A robot's gripper closes when an M8 × 1.25 steel screw pulls this nut 12 mm towards the wrist, with up to 2.8 kN. The nut passes the pull to two links 7.8 mm thick, one each side, on 4 mm pins that lie 11.56 mm from the screw's axis and square to it; the links swing a few degrees. It travels in a channel 32.2 mm wide across the pins and 29.2 mm deep along them, and a lock nut on the screw stands 7 mm from the pins' line when the jaws are shut. Grit and rain reach it, and 40 are needed a year.

The nut slides on steel under load with little grease, so it is phosphor bronze, milled from bar and tapped.

Its body of 32 × 29 mm fills the channel with 0.1 mm to spare on each side. The channel therefore stops it turning, and no separate guide is needed. The lock nut limits the length to 12 mm, which still gives 9.6 turns of thread. At 2.8 kN these see about 19 MPa.

An open slot of 8.2 mm in each side takes a link, with 0.2 mm to spare on each face. The pin is held on both sides of the link, so it works in double shear: 1,400 / (2 × 12.6) = 56 MPa. Each slot ends 2 mm short of the thread.

The pin holes are reamed to 3.98 mm for a press fit. The pins stay put in the nut and the links turn on them.

CAD program (CadQuery, mm):

```python
"""Lead nut."""

import math
import cadquery as cq

BOTH = (-1, 1)
DOWEL_PRESS = 3.98


def polar(radius, angle):
    return radius * math.cos(math.radians(angle)), radius * math.sin(math.radians(angle))


INNER_PIVOT = (28, 101)
LINK_SWING = 40
CRANK = 17.5
PALM_HALF = 14.6
CRANK_PIN = tuple(p + c for p, c in zip(INNER_PIVOT, polar(CRANK, 180 + LINK_SWING / 2)))

slot = cq.Workplane("XY").box(16, 16, 2 * 4.1).edges("|Y").fillet(2.2)

nut = cq.Workplane("XY").box(2 * 16, 12, 2 * (PALM_HALF - 0.1))
for s in BOTH:
    nut = nut.cut(slot.translate((s * 14, 0, 0)))

nut = nut.faces("<Y").workplane(origin=(0, 0, 0)).hole(8)
nut = (
    nut.faces(">Z")
    .workplane(origin=(0, 0, 0))
    .pushPoints([(s * CRANK_PIN[0], 0) for s in BOTH])
    .hole(DOWEL_PRESS)
)

result = nut
```
